This piece carries one swinging gripper arm on a tool changer's disc. Distances run from the pivot axis.
- Disc face at 39 mm. Toward the disc's centre: a low rim (under 3 mm high) to locate on at 2.5 mm, two M8 bolts from behind the disc, 30 mm apart at 13.5 mm, and two 5 mm dowels 41 mm apart at 24.5 mm.
- Fourteen stand round the disc, pivots 180 mm from its centre.
- The arm's hub is 30 mm across and 45 mm long with its washers; end play 0.05 to 0.2 mm, set by picking the washers at assembly. It turns on a fixed 15 mm shaft, 76 mm long, which must come out for service.
- A 23 mm round tail leaves the hub toward the disc's centre, 56° to 86° from the disc's normal. Stop it just short of 56°.
- Loads: 800 N on the shaft, or 90 N sideways 161 mm out from the pivot.
- Coolant and chips; 1,500 a year; light.

Low mass and 1,500 a year point to an A356-T6 gravity die casting, milled on the foot and between the ears.

The sides taper by 12.9°, half a station's angle, and are 79 mm apart at the pivot, so neighbours clear by 3 mm. The ears stand 45.16 mm apart, which leaves 0.16 mm of end play, and both are reamed in one pass so the shaft lines up. An M5 set screw in a pad under each ear locks the shaft and lets it out again, but only with the bracket unbolted from the disc: in place, the next bracket's ear blocks the shaft's way out.

The foot is 14 mm thick, which gives the M8 threads their length. A step 3 mm deep meets the disc's rim. The sideways load twists the foot with at most 90 N × 186 mm = 16.7 Nm, about 400 N on each dowel. An arch through the foot passes the tail, and its crown stops it at 53°.

The ears are thick and fed through a thinner plate, so they need chills in the die.

CAD program (build123d, mm):

```python
"""Bracket."""

import math
from build123d import *

DRAFT, STOCK, BLEND, SMALL_BLEND, LIP_ROUND = 2, 1, 2, 1.5, 0.6
HINGE_Y, HINGE_Z, HUB_R, HUB_HALF = 118.5, -64.5, 15, 22
TAIL_ANGLE = 27
TAIL_D = 23
STATIONS, BRACKET_ANGLE = 14, 26
BRACKET_HALF, SHOULDER_Z, PLATE_T, GAP_Z, GAP_R = 39.5, 10.5, 7, 16.5, 2
FOOT_Z, SOLE_Z, FOOT_HALF, FOOT_REAR_HALF, FOOT_Y = 39, 25, 28.5, 26.5, 30
REBATE_Y, REBATE_Z = 2.5, 36  # locates the foot on the disc
BAY_R, BAY_DEPTH = 20, 5
WELL_Y, WELL_W, WELL_L, WELL_ANGLE, WELL_DEPTH = 6, 18, 12, 75, 6
BOLT_X, BOLT_Y = 15, 13.5
BOLT_THREAD = 8  # tapped ISO M8 for the disc's bolts
DOWEL_X, DOWEL_Y, DOWEL_D = 20.5, 24.5, 5
SET_PAD_W, SET_PAD_Z = 13, -17
SET_X = 30
SET_THREAD = 5
CHEEK_ROOT_Y = 17
CHEEK_Y = 19
ARCH_R = 13
SHAFT_D = 15
SHIM_T = 0.5
END_PLAY = 0.16
EAR_IN = HUB_HALF + SHIM_T + END_PLAY / 2
UP = (Align.CENTER, Align.CENTER, Align.MIN)
FROM_Y, TO_Y = (Align.CENTER, Align.MIN), (Align.CENTER, Align.MAX)
FAR = 60  # carries a cut clear through


def tan(angle):
    return math.tan(math.radians(angle))


def both_sides(x, *rest):
    return [(x, *rest), (-x, *rest)]


HINGE = (HINGE_Y, HINGE_Z)
TAIL = Pos(0, *HINGE) * Rot(X=-90 - TAIL_ANGLE)  # z along the tail
BRACKET = Pos(0, *HINGE) * Rot(X=BRACKET_ANGLE - 90)


def hub_room():
    """Between the bracket's ears, and on up behind its plate."""
    with BuildPart() as room:
        with BuildSketch(Plane.YZ):
            Polygon((-FAR, -SOLE_Z), (FAR, -SOLE_Z), (FAR, SOLE_Z), (PLATE_T, SOLE_Z), (PLATE_T - 1, GAP_Z - STOCK), (-FAR, GAP_Z - STOCK), align=None)
        extrude(amount=EAR_IN - STOCK, both=True)
        draft(room.faces().filter_by(Plane.YZ), Plane.XY.offset(SET_PAD_Z), DRAFT)
        fillet(room.edges().group_by(Axis.Z)[-1], BLEND)
    return room.part


def tail_arch():
    with BuildPart() as arch:  # its crown stops the tail
        with BuildSketch(BRACKET.inverse() * TAIL):
            with Locations((0, -TAIL_D / 2)):
                RectangleRounded(2 * ARCH_R, FAR, ARCH_R - 1, align=FROM_Y)
        extrude(amount=FAR)
    return arch.part


def cast_bracket():
    top = FOOT_Z + STOCK
    with BuildPart() as ears:  # with the plate, and pads for the set screws
        with BuildSketch(Plane.YZ) as side:
            Circle(HUB_R)
            for width, height in ((HUB_R, SHOULDER_Z), (PLATE_T, top)):
                Trapezoid(width, height, 90 - DRAFT, align=Align.MIN)
            Trapezoid(SET_PAD_W, -SET_PAD_Z, 90 - 2 * DRAFT, align=FROM_Y, rotation=180)
            fillet([v for v in side.vertices() if 1 < abs(v.Y) < SOLE_Z], SMALL_BLEND)
        extrude(amount=FAR, both=True)
        with BuildSketch():  # a wedge, so that all stations fit round the disc
            Trapezoid(2 * BRACKET_HALF + FAR * tan(180 / STATIONS), FAR, 90 - 180 / STATIONS)
        extrude(amount=FAR, both=True, taper=DRAFT, mode=Mode.INTERSECT)
    with BuildPart() as foot:
        with BuildSketch(Plane.XY.offset(top)) as plan:
            Polygon(*both_sides(-FOOT_HALF, PLATE_T / 2), *both_sides(FOOT_REAR_HALF, FOOT_Y), align=None)
            with Locations((0, FOOT_Y - BAY_DEPTH + BAY_R)):
                Circle(BAY_R, mode=Mode.SUBTRACT)
            fillet(plan.vertices().group_by(Axis.Y)[-1], LIP_ROUND)
        extrude(amount=-top)
        draft(foot.faces().filter_by(Plane.XY, reverse=True), Plane.XY.offset(FOOT_Z), DRAFT)
        with BuildSketch(Plane.YZ) as relief:  # leaves a cheek down to each ear
            Polygon((CHEEK_ROOT_Y, 0), (FAR, 0), (FAR, SOLE_Z), (CHEEK_Y, SOLE_Z), align=None)
            fillet(relief.vertices().sort_by_distance((CHEEK_Y, SOLE_Z, 0))[0], 2 * BLEND)
        extrude(amount=FAR, both=True, mode=Mode.SUBTRACT)
    with BuildPart() as well:
        with BuildSketch(Plane.XY.offset(top)):
            with Locations((0, WELL_Y)):
                Trapezoid(WELL_W, WELL_L, WELL_ANGLE, align=FROM_Y)
        extrude(amount=-WELL_DEPTH - STOCK, taper=2 * DRAFT)
        fillet([e for e in well.edges() if e.center().Z < FOOT_Z], SMALL_BLEND)
    with BuildPart() as bracket:
        add(ears.part)
        add(foot.part)
        fillet([e for e in bracket.edges(Select.NEW) if 1 < e.center().Z < FOOT_Z], SMALL_BLEND)
        for hollow in (hub_room(), tail_arch(), well.part):
            add(hollow, mode=Mode.SUBTRACT)
    return bracket.part


with BuildPart() as bracket:
    add(cast_bracket())
    split(bisect_by=Plane.XY.offset(FOOT_Z), keep=Keep.BOTTOM)
    with Locations((0, 0, REBATE_Z)):
        Box(2 * FAR, 2 * REBATE_Y, FAR, align=UP, mode=Mode.SUBTRACT)
    with BuildSketch(Plane.XZ):
        with Locations((0, GAP_Z)):
            RectangleRounded(2 * EAR_IN, FAR, GAP_R, align=TO_Y)
    extrude(amount=FAR / 2, both=True, mode=Mode.SUBTRACT)
    with Locations(Plane.YZ):
        Hole(SHAFT_D / 2)
    with Locations(*both_sides(BOLT_X, BOLT_Y, FOOT_Z)):
        Hole(BOLT_THREAD / 2)
    with Locations(*both_sides(DOWEL_X, DOWEL_Y, FOOT_Z)):
        Hole(DOWEL_D / 2)
    with Locations(*both_sides(SET_X, 0, SET_PAD_Z)):
        Hole(SET_THREAD / 2, -SET_PAD_Z)

result = bracket.part
```
